Outside a gripper's end wall, the yoke ties the piston rod to a push rod below it, and also carries the screw that limits the opening. Heights are from the finger faces and depths from the wall, with the jaws open: the 5.96 mm piston rod ends 2.8 mm out at height 23, with an M3 thread in it; the 3.96 mm push rod ends 5.6 mm out at height 9.5, with a level 2 mm cross hole 3.2 mm out; an M4 stop screw must meet the wall at height 4. A cover 2 mm thick fills heights 15 to 31, and guide rods limit the width to 7 mm each side of the middle. Up to 106 N passes between the two rods, and the yoke moves 3 mm outward; 500 a year, dry indoor use.

Two parallel rods 13.5 mm apart need a stiff link in little room. I mill it from C45, 8 mm wide and 27.5 mm high, which leaves 3 mm to the guide rods on each side.

It is 6 mm thick at the bottom, where the push rod and the stop screw need length in their holes. Above height 14.5 the back steps forward 2 mm to pass over the cover, so 4 mm remains. The gap is 0.2 mm to both wall and cover.

A 6 mm pilot, 0.6 mm deep, centres the piston rod, and a countersunk M3 screw holds it. A small set screw from the side locks that screw, because the load reverses at every grip. The push rod sits in a 4 mm through hole with a 2 mm cross pin.

Outline and front holes are cut in one set-up, and the pilot in the back is centred on the screw's hole, so the three axes keep their spacing. The piece is then blackened.

CAD program (build123d, mm):

```python
"""Yoke."""

import math
from build123d import *

CLEAR = {2.5: 2.7, 3: 3.4, 4: 4.5}
DRILL_POINT = 140
LEAD_IN = 0.3
MOUTH = 0.2
BODY_Z = 0.5
RECESS_H = 14
CEILING = BODY_Z + RECESS_H
BORE_Z = 23
COVER_T = 2
STOP_Z = 4
GUIDE_Z = 9.5
YOKE_W = 8
YOKE_H = 27.5
YOKE_T = 6
YOKE_EDGE = 0.2
YOKE_SCREW_HEAD = 5.7
YOKE_SCREW_RIM = 0.2
YOKE_SCREW_OUT = 0.7
COUNTERSINK = YOKE_SCREW_HEAD - 2 * (YOKE_SCREW_OUT - YOKE_SCREW_RIM)
YOKE_LOCK_X = 4.2  # a set screw in the yoke's side locks the yoke screw
ROD_HOLE = 6
ROD_PILOT = 0.6
PUSH_HOLE = 4
PIN_D = 2


def along_x(x, y, z, way=1):
    """A place whose own z points along x."""
    return Location((x, y, z), (0, 90 * way, 0))


def along_y(x, y, z, way=1):
    """A place whose own z points along y."""
    return Location((x, y, z), (-90 * way, 0, 0))


def half_section(*points):
    """A sketch of (radius, z) points, to revolve about z."""
    with BuildSketch(Plane.XZ) as section:
        with BuildLine():
            Polyline(*points, close=True)
        make_face()
    return section.sketch


def point_of(d):
    """Length of a drill's point."""
    return d / 2 / math.tan(math.radians(DRILL_POINT / 2))


def hole(d, depth, mouth=0.0, drill=None):
    """A hole from z = 0 downward with a chamfered mouth; drill: diameter and depth of the drilling that runs on below it."""
    wall = [(0, 0), (d / 2 + mouth, 0), *([(d / 2, -mouth)] if mouth else []), (d / 2, -depth)]
    floor = [(drill[0] / 2, -depth), (drill[0] / 2, -drill[1]), (0, -drill[1] - point_of(drill[0]))] if drill else [(0, -depth)]
    with BuildPart() as room:
        revolve(half_section(*dict.fromkeys(wall + floor)), Axis.Z)
    return room.part


def cut(room, *places):
    """Takes the room out of the piece being built, at each place."""
    with Locations(*places):
        add(room, mode=Mode.SUBTRACT)


# Its back is x = 0, which lies 0.2 mm out from the wall with the jaws open; z is the height from the finger faces
with BuildPart() as yoke:
    with BuildSketch(Plane.YZ):
        with Locations((0, BODY_Z + YOKE_H / 2)):
            Rectangle(YOKE_W, YOKE_H)
    extrude(amount=YOKE_T)
    chamfer(yoke.faces().sort_by(Axis.X)[-1].edges(), YOKE_EDGE)
    # Step that clears the cover
    with BuildSketch(Plane.YZ):
        with Locations((0, CEILING)):
            Rectangle(YOKE_W, YOKE_H, align=(Align.CENTER, Align.MIN))
    extrude(amount=COVER_T, mode=Mode.SUBTRACT)
    cut(hole(CLEAR[3], YOKE_T, (COUNTERSINK - CLEAR[3]) / 2), along_x(YOKE_T, 0, BORE_Z))
    cut(hole(2.5, YOKE_W / 2, LEAD_IN), along_y(YOKE_LOCK_X, -YOKE_W / 2, BORE_Z, -1))
    cut(hole(PUSH_HOLE, YOKE_T / 2, LEAD_IN), along_x(YOKE_T, 0, GUIDE_Z), along_x(0, 0, GUIDE_Z, -1))
    cut(hole(4, YOKE_T, MOUTH), along_x(YOKE_T, 0, STOP_Z))
    cut(hole(PIN_D, YOKE_W, MOUTH), along_y(YOKE_T / 2, -YOKE_W / 2, GUIDE_Z, -1))
    # Pilot for the piston rod
    cut(hole(ROD_HOLE, ROD_PILOT), along_x(COVER_T, 0, BORE_Z, -1))

result = yoke.part
```
